Two rollers hold up the top run of each rubber track on our mulcher. This part carries the inner end of the rear roller's axle, above the plate that holds the track's drive.

Datum: the axle's centre, x forward, z up. The axle ends in a plain 25 mm spigot and is dropped in from above with its roller; a nut on a 50 mm washer then clamps it. The drive plate lies in the same plane as this part. Its upper edge passes x -137, z -133 and falls 58 mm in 400 mm going forward. A cross plate, 8 mm thick, ends at this part's face from x -131 to -123 and z -178 to -48. The track's inside runs 65 mm above the axle and drops rearward at 13°.

Track pull presses the axle down with 2.3 kN at this end. Mud packs in everywhere. 300 a year.

The axle comes from above, so the seat is an open notch, 25.4 mm wide for the 25 mm spigot. The load presses down into it. The ear reaches 26 mm above the axle's centre, enough for the washer to bear on both sides of the notch, and far below the track.

The support lies behind the roller. The ear therefore leans forward from a foot on the drive plate's upper edge, cut to that slope and welded. The foot is about 49 mm long and its middle lies some 113 mm behind the axle. Even without the cross plate's help it bears 2,300 × 113 / (10 × 49² / 6) = 65 MPa.

Laser-cut S355, 10 mm thick, carries that easily. The cross plate is welded to the ear's face and keeps it from folding sideways. Large radii on the outline leave few corners for mud.

CAD program (CadQuery, mm):

```python
"""Drive ear. The origin lies on the ground under the sprocket's axis; the roller's axle is at x 375, z 490."""

from math import sin, tan
import cadquery as cq

SIDE = "XZ"
CUT_PLAY = 0.4
UPPER_ROLLERS = [(375, 490), (965, 475)]
AXLE_SPIGOT_D = 25
EAR_T = 10
REAR_EAR = [(236, 272, 6), (262, 272, 6), (264, 338, 15), (385, 405, 30), (432, 462, 25), (408, 516, 20), (335, 516, 30), (240, 452, 20)]
DRIVE_ARM = [(0, 132), (215, 175, 20), (430, 175, 20), (430, 325, 20), (400, 334), (0, 392)]


def outline(points):
    """Closed lines through (x, y) points; a third number rounds that corner."""
    spots, corners = [cq.Vector(p[0], p[1]) for p in points], []
    for k, (point, spot) in enumerate(zip(points, spots)):
        if len(point) < 3:
            corners.append([spot])
            continue
        a, b = (spots[k - 1] - spot).normalized(), (spots[(k + 1) % len(spots)] - spot).normalized()
        half = a.getAngle(b) / 2
        reach = point[2] / tan(half)
        corners.append([spot + a * reach, spot + (a + b).normalized() * (point[2] / sin(half) - point[2]), spot + b * reach])
    wire = cq.Workplane(SIDE).moveTo(corners[0][-1].x, corners[0][-1].y)
    for corner in corners[1:] + corners[:1]:
        if len(corner) == 3:
            wire = wire.lineTo(corner[0].x, corner[0].y)
            wire = wire.threePointArc((corner[1].x, corner[1].y), (corner[2].x, corner[2].y))
        elif corner is not corners[0]:
            wire = wire.lineTo(corner[0].x, corner[0].y)
    return wire.close()


def axle_notches(points, way):
    """Open slots that take the plain spigots of the roller axles from below (-1) or above (1)."""
    return (
        cq.Workplane(SIDE)
        .pushPoints([(x, z + way * AXLE_SPIGOT_D) for x, z in points])
        .slot2D(3 * AXLE_SPIGOT_D + CUT_PLAY, AXLE_SPIGOT_D + CUT_PLAY, 90)
        .extrude(EAR_T, both=True)
    )


def roller_ear(points, roller):
    return outline(points).extrude(EAR_T / 2, both=True).cut(axle_notches([roller], 1))


def make_rear_ear():
    return roller_ear(REAR_EAR, UPPER_ROLLERS[0])


result = make_rear_ear().cut(outline(DRIVE_ARM).extrude(EAR_T, both=True))
```
